- Bearing for the 3 mm stainless worm shafts in a robot's fingers, two to a shaft.
- Datum: the shoulder at the bottom of a 9.4 mm bore in an aluminium housing. Below the shoulder the bore is 7.2 mm; its mouth is 21.5 mm above. The worm wheel's slot opens the 9.4 mm bore along one side, about 4.2 mm wide, from the shoulder to the mouth.
- Inner place: on the shoulder. A thrust bearing 8 mm across starts 3.0 mm above the datum and pushes on the bush with up to 220 N.
- Outer place: between the worm's end, 16.4 mm above the datum, and the mouth.
- The thrust bearing and the worm, which is 9 mm over its thread, go in through the mouth before the outer bush.
- Radial load up to 120 N; speed up to about 1,100 rpm, in short runs.
- 96 a year.

One bush should serve both places. The inner one has exactly 3.0 mm between shoulder and thrust bearing, so that is the length; the outer place has room to spare.

The bore's edges are broken by 0.3 mm, which leaves 2.4 mm of its length to bear. On a 3 mm shaft the radial load gives 120/(3 × 2.4) = 17 N/mm². Phosphor bronze carries that against stainless steel at these short runs. A ball bearing would not stand the thrust bearing's push on its face so simply.

The outside is 9.45 mm, a 0.05 mm press in the housing, which still holds it round some 305° beside the slot, so the bush needs no other fixing. The wall is thick because the housing's bore has to let the worm through. That also gives the thrust bearing a full face to stand on, and the bronze carries the push out to the shoulder. The bore is reamed to 3.03 mm for running play. It is a plain ring, turned from bar.

The model, in CadQuery:

```python
"""Worm bush."""

import cadquery as cq

BUSH_D = 9.4
BUSH_L = 3
BREAK = 0.3

result = (
    cq.Workplane("XY")
    .circle((BUSH_D + 0.05) / 2)
    .circle(3.03 / 2)
    .extrude(BUSH_L)
    .faces("|Z")
    .edges()
    .chamfer(BREAK)
)
```
